Each motor of a quadcopter is built round this part, which stands on a flat arm and is held by four M3 screws on a 19 mm circle that reach 3 mm above the arm. It carries two 685 bearings (5 x 11 x 5 mm) in line, and round them a stator core 7 mm long with a 13.04 mm bore, whose windings hang 2.4 mm below the core and must not touch anything; their three leads come down to the arm between two of the screws, 9.2 mm from the axis. The rotor lifts with 25 N, through the lower bearing, and turns against 0.38 N m at up to 21,500 rpm; 80,000 are needed a year.

Bearing alignment comes first, so this is a turned part, with both seats bored in one chucking. They are 10.989 mm, a light press, and are plugged during anodising so that the size holds. A 1 mm land between them takes the rotor's lift from the lower bearing. Its 9.5 mm bore clears the inner rings.

The tube outside is 13 mm across, which leaves a 1 mm wall and a 0.02 mm glue gap all round to the stator. The bond sees 380 / 6.5 = 58 N over 286 mm², or 0.2 MPa. A shoulder holds the core 6.2 mm above the arm, so its windings clear the 3.2 mm flange by 0.6 mm.

The flange gives the screws six turns of thread. It is milled away to four lobes, which saves weight and lets the leads come down between two screws. Aluminium 7075-T6 keeps the short threads and thin wall strong.

The model, in OpenSCAD:

```openscad
// Motor base.

$fn = 96;

MOTOR_PCD = 19;  // standard motor seat, four M3
BEARING_D = 11;
BEARING_W = 5;
LOWER_BEARING_Z = 2.2;
UPPER_BEARING_Z = 8.2;
LAND_D = 9.5;
TUBE_TOP = UPPER_BEARING_Z + BEARING_W;
TUBE_D = 13;
SHOULDER_D = 14.5;
FLANGE_T = 3.2;
LOBE_R = 3;
SCALLOP_AT = 8;
STATOR_H = 7;
STATOR_Z = TUBE_TOP - STATOR_H;
BEARING_SEAT_D = BEARING_D - 0.011;  // M7, a light press
LEAD_IN = 0.3;
eps = 0.01;

// Four lobes round the screws, with scallops between them.
module base_outline() {
    fillet_r = 2.2;
    offset(r = -fillet_r) offset(delta = fillet_r) {
        for (a = [45 : 90 : 315])
            rotate(a) hull() {
                circle(LOBE_R);
                translate([MOTOR_PCD / 2, 0]) circle(LOBE_R);
            }
        circle(SCALLOP_AT);
    }
}

seat = BEARING_SEAT_D / 2;
land = LAND_D / 2;
tube = TUBE_D / 2;
c = LEAD_IN;

module base() {
    rotate_extrude()
        polygon([
            [seat + c, 0],
            [SHOULDER_D / 2 + 0.5, 0],
            [SHOULDER_D / 2 + 0.5, FLANGE_T],
            [SHOULDER_D / 2, STATOR_Z],
            [tube, STATOR_Z],
            [tube, TUBE_TOP - c],
            [tube - c, TUBE_TOP],
            [seat + c, TUBE_TOP],
            [seat, TUBE_TOP - c],
            [seat, UPPER_BEARING_Z],
            [land, UPPER_BEARING_Z],
            [land, LOWER_BEARING_Z + BEARING_W],
            [seat, LOWER_BEARING_Z + BEARING_W],
            [seat, c]
        ]);

    difference() {
        linear_extrude(FLANGE_T)
            difference() {
                base_outline();
                circle(tube);
            }
        for (a = [45 : 90 : 315])
            rotate(a) translate([MOTOR_PCD / 2, 0, -eps])
                cylinder(r = 1.5, h = FLANGE_T + 2 * eps);
    }
}

base();
```
